Between shifts a back-support suit of about 1 kg hangs from a changing-room hook up to 25 mm wide, and this piece carries it. It is caught in a 10 mm hem at the top of a mesh panel between the shoulder blades; the hem is 154 mm long at its upper edge. While the suit is worn, the piece must lie flat against the mesh below the hem, since straps and bands pass on both sides of it. It is washed with the suit at 30 °C. One goes on each suit, 3,000 a year.

The load is only some 10 N, so narrow tape will do: 10 mm wide and 0.5 mm thick, hot-cut so that the ends don't fray. With two legs the tape sees 10 / (2 × 5 mm²) = 1 MPa.

A plain bight of flat tape would stand off the back. I turn the tape over in two mitred folds instead, so that base and legs all lie flat on the mesh. The corners are 40 mm apart on the tape's middle line, and each fold, drawn with a radius of 0.8 mm, sets its leg about 2 mm further out. This leaves about 35 mm inside at the base for a 25 mm hook. The legs are 70 mm long and spread upward by 10 degrees each, so that the hook finds its way in.

The leg ends lap the 10 mm hem by about 8.5 mm. Legs of 64 mm would lap it by only about 3 mm. That is too little: a row of stitches 3 mm inside the hem's edge would run along the very ends of the tape and pull out. With 70 mm, some 5 mm of tape lie beyond that row. The seam should still be pulled on the first sample.

The part in FreeCAD (millimetres):

```python
"""Hanging loop. Tape with two mitred folds, caught in the mesh's hem.

Drawn as worn: the origin lies between the wearer's hip joints, z is up, and he faces -y.
In the flat pattern of the back, the hem runs from y = 324 to its upper edge at y = 334.
"""

import math
import FreeCAD as App
import Part
from FreeCAD import Vector

WEB_T = 1.0  # the suit's wide webbing; the hem is as thick. The loop's own tape is HANGING_W by MESH_T
TAPE_T = 0.4
MESH_T = 0.5
BACK_SEAT = (0, 122, 300, 180, 13, 0)


def heading(degrees):
    return Vector(math.cos(math.radians(degrees)), math.sin(math.radians(degrees)), 0)


class Fold:
    """Cloth that lies in the plane `before` rolls about an axis. start, way and width give the rolled strip in the pattern."""

    def __init__(self, before, start, way, angle, radius):
        self.before, self.start, self.way, self.angle = before, start, way, angle
        self.radius = math.copysign(radius, angle)
        self.width = radius * abs(math.radians(angle))
        self.after = self.plane(self.width)

    def plane(self, depth):
        """The pattern's plane where it touches the roll, that far into the fold."""
        turn = App.Rotation(Vector(-self.way.y, self.way.x, 0), self.angle * depth / self.width)
        roll = App.Placement(Vector(0, 0, 0), turn, self.start - Vector(0, 0, self.radius))
        return self.before * roll * App.Placement(self.way * -depth, App.Rotation())


BACK_MESH_FOLDS = [(-54, 112, 90, 23, 135), (0, 309, 90, 39, 40)]
HANGING_W, HANGING_CORNER, HANGING_HEADING, HANGING_LEG = 10, (20, 264), 80, 70  # the loop that the suit is hung up by
PLEAT_R = 0.8

# the tape's four long edges, in order around its section
RIM = [(-HANGING_W / 2, -MESH_T / 2), (-HANGING_W / 2, MESH_T / 2), (HANGING_W / 2, MESH_T / 2), (HANGING_W / 2, -MESH_T / 2)]


def section(plane, start, way):
    """The tape's four corners on a line through start, square to way."""
    return [plane.multVec(Vector(start.x - (y - start.y) * way.y / way.x, y, z)) for y, z in RIM]


def rolled(fold):
    """The sections of the tape through a fold."""
    count = 5 + round(abs(fold.angle) / 10)
    depths = [fold.width * k / count for k in range(count + 1)]
    return [section(fold.plane(d), fold.start + fold.way * d, fold.way) for d in depths]


def mirrored(corners):
    return [Vector(-p.x, p.y, p.z) for p in corners]


def flat_patch(a, b):
    """The faces around a flat length of the tape."""
    faces = []
    for i in range(4):
        j = (i + 1) % 4
        if i % 2:  # the tape's broad faces
            faces.append(Part.Face(Part.makePolygon([a[i], b[i], b[j], a[j], a[i]])))
        else:
            faces += Part.makeRuledSurface(Part.makeLine(a[i], b[i]), Part.makeLine(a[j], b[j])).Faces
    return faces


def rolled_patch(sections):
    """The faces around a rolled length of the tape."""
    shares = [k / (len(sections) - 1) for k in range(len(sections))]
    rails = []
    for points in zip(*sections):
        curve = Part.BSplineCurve()
        curve.interpolate(Points=list(points), Parameters=shares)
        rails.append(curve)
    return [rails[i].makeRuledSurface(rails[(i + 1) % 4]).toShape() for i in range(4)]


# the back's mesh, above its first fold
x, y, z, yaw, pitch, roll = BACK_SEAT
seat = App.Placement(Vector(x, y, z), App.Rotation(Vector(0, 0, 1), yaw) * App.Rotation(Vector(1, 0, 0), 90 + pitch)
                     * App.Rotation(Vector(0, 0, 1), roll))
u, v, across, angle, radius = BACK_MESH_FOLDS[0]
way = heading(across)
mesh = Fold(seat, Vector(u, v, 0) - way * (radius * math.radians(angle) / 2), way, angle, radius).after
height = WEB_T - TAPE_T + MESH_T / 2

# the mitre turns the tape over, down onto the mesh
middle = mesh * App.Placement(Vector(0, HANGING_CORNER[1], height + 2 * PLEAT_R), App.Rotation())
mitre = Fold(middle, Vector(HANGING_CORNER[0], 0, 0), heading(HANGING_HEADING / 2 - 90), 180, PLEAT_R)
corner = mitre.start + mitre.way * mitre.width

# the leg follows the mesh over its upper fold
u, v, across, angle, radius = BACK_MESH_FOLDS[1]
rise = v - radius * math.radians(angle) / 2 - HANGING_CORNER[1]
way = heading(HANGING_HEADING - across)
bend = Fold(mitre.after, corner + way * rise, way, -angle, radius + height)
length = corner.x + HANGING_LEG + height * math.radians(angle) * math.sin(math.radians(HANGING_HEADING))
end = section(bend.after, Vector(length, 0, 0), Vector(1, 0, 0))

pleat, over = rolled(mitre), rolled(bend)

skin = flat_patch(mirrored(pleat[0]), pleat[0])
for sections in (pleat, over):
    skin += rolled_patch(sections)
    skin += rolled_patch([mirrored(corners) for corners in sections])
for a, b in ((pleat[-1], over[0]), (over[-1], end)):
    skin += flat_patch(a, b)
    skin += flat_patch(mirrored(a), mirrored(b))
for a, b, c, d in (end, mirrored(end)):
    skin += Part.makeRuledSurface(Part.makeLine(a, b), Part.makeLine(d, c)).Faces

shell = Part.makeShell(skin)
shell.sewShape()
result = Part.makeSolid(shell)
Part.show(result)
```
